Three times a year a robot arm needs the piece between its forearm tube and the housing of the joint behind it.

- Housing face (height 0): Ø92, with a spigot Ø75.88 standing 2.5 high. Sixteen M3 screws on an 86 circle, from 11.25°, come through from the housing and reach 6 mm past its face. Two fitted 3 mm dowels at ±45° do the same.
- Tube: drawn aluminium 6061-T6, 60 outside, 57 inside, not machined in the bore. It starts at height 28 and may be overlapped by up to 30 mm.
- The joint must also hold if an adhesive fails.
- Cables pass through: 50 mm clear.
- Bending up to 225 N m, and torsion up to 225 N m.

The drawn bore isn't accurate enough for a press fit, so the tube is bonded. The spigot is Ø56.7, leaving 0.15 mm for the adhesive all round, and 24 mm long. Torsion loads the bond with 225 / 0.0284 = 7.9 kN on 4,300 mm², or 1.8 MPa. Bending loads it harder, with up to 225 / (π × 0.0284² × 0.024) = 3.7 MPa; a structural epoxy bears several times that. Eight cross holes of 3 mm, one every 45° and halfway along, take pins as the second hold.

Four pins would be too few for that. Without the adhesive, torsion would put 2.0 kN on each, or 440 MPa on the tube's 1.5 mm wall. Bending tips the tube on its shoulder and would put 2.6 kN on the farthest pin, or 570 MPa. Holes in 6061-T6 stretch from about 390 MPa. Eight pins bring the two down to 220 and 290 MPa, or 360 MPa if both loads come at once. The tube needs eight holes to match, 12 mm from its end, and I ask its designer for them.

The flange is 6 mm thick and tapped, because the screws come from the housing. From there a cone narrows from Ø80 to Ø62 and gives the tube its shoulder.

It is all round, so I turn it from 7075. The inside is coned too, to save weight, but that cone stops 4 mm before the shoulder. Carried further, it would thin the root of the spigot. As it is, the 1.85 mm spigot wall is the weakest section: 62 MPa at 225 N m, through the pin holes.

The model, in CadQuery:

```python
"""Forearm root fitting."""

import math
import cadquery as cq

EDGE = 0.3  # lead-in on every turned edge
PIN_PRESS = 0.02  # interference of a press fit on a small fitted dowel
BRANCH_D = 80
BRANCH_BORE = 76
LINK_D = 92
TAPPED_T = 6
LINK_M, LINK_PCD, LINK_COUNT, LINK_START = 3, 86, 16, 11.25  # thread, circle, number, first angle
LINK_PIN_D, LINK_PIN_ANGLES = 3, (-45, 45)  # two fitted dowels, reamed through both flanges, let a link go on one way only
LINK_PIN_SEAT = LINK_PIN_D - PIN_PRESS  # in the tapped flange
FORE_D = 60
TUBE_WALL = 1.5
LAP = 24
TUBE_GAP = 0.3  # glue gap in the unmachined bore of a drawn tube, on the diameter
ROOT_COLLAR = 28
TUBE_PIN_D, TUBE_PIN_L, TUBE_PINS = 3, 4, 8  # enough pins to hold the tube without its glue


def polar(radius, angle):
    return radius * math.cos(math.radians(angle)), radius * math.sin(math.radians(angle))


LINK_PINS = [polar(LINK_PCD / 2, angle) for angle in LINK_PIN_ANGLES]

# The spigot that a tube is bonded on.
SPIGOT_R = (FORE_D - 2 * TUBE_WALL - TUBE_GAP) / 2
SPIGOT_BORE_R = (FORE_D - 7) / 2
SPIGOT_TOP = ROOT_COLLAR + LAP
SPIGOT_EDGE = 0.6

# Turned outline (radius, z), counter-clockwise, with its chamfers
ROOT_FITTING = [
    (BRANCH_BORE / 2, EDGE),
    (BRANCH_BORE / 2 + EDGE, 0),
    (LINK_D / 2 - EDGE, 0),
    (LINK_D / 2, EDGE),
    (LINK_D / 2, TAPPED_T - EDGE),
    (LINK_D / 2 - EDGE, TAPPED_T),
    (BRANCH_D / 2, TAPPED_T),
    (FORE_D / 2 + 1, ROOT_COLLAR),
    (SPIGOT_R, ROOT_COLLAR),
    (SPIGOT_R, SPIGOT_TOP - SPIGOT_EDGE),
    (SPIGOT_R - SPIGOT_EDGE, SPIGOT_TOP),
    (SPIGOT_BORE_R + EDGE, SPIGOT_TOP),
    (SPIGOT_BORE_R, SPIGOT_TOP - EDGE),
    (SPIGOT_BORE_R, ROOT_COLLAR - 4),
    (BRANCH_BORE / 2, 3),
]

piece = cq.Workplane("XZ").polyline(ROOT_FITTING).close().revolve(360, (0, 0, 0), (0, 1, 0))

# Bolt and dowel holes in the flange
link_holes = (
    cq.Workplane("XY")
    .polarArray(LINK_PCD / 2, LINK_START, 360, LINK_COUNT)
    .circle(LINK_M / 2)
    .extrude(TAPPED_T)
)
link_pin_holes = cq.Workplane("XY").pushPoints(LINK_PINS).circle(LINK_PIN_SEAT / 2).extrude(TAPPED_T)
piece = piece.cut(link_holes).cut(link_pin_holes)

# Radial pin holes in the spigot
tube_pin_hole = (
    cq.Workplane("YZ", origin=(FORE_D / 2, 0, ROOT_COLLAR + LAP / 2))
    .circle(TUBE_PIN_D / 2)
    .extrude(-2 * TUBE_PIN_L)
)
for angle in range(0, 360, 360 // TUBE_PINS):
    piece = piece.cut(tube_pin_hole.rotate((0, 0, 0), (0, 0, 1), angle))

result = piece
```
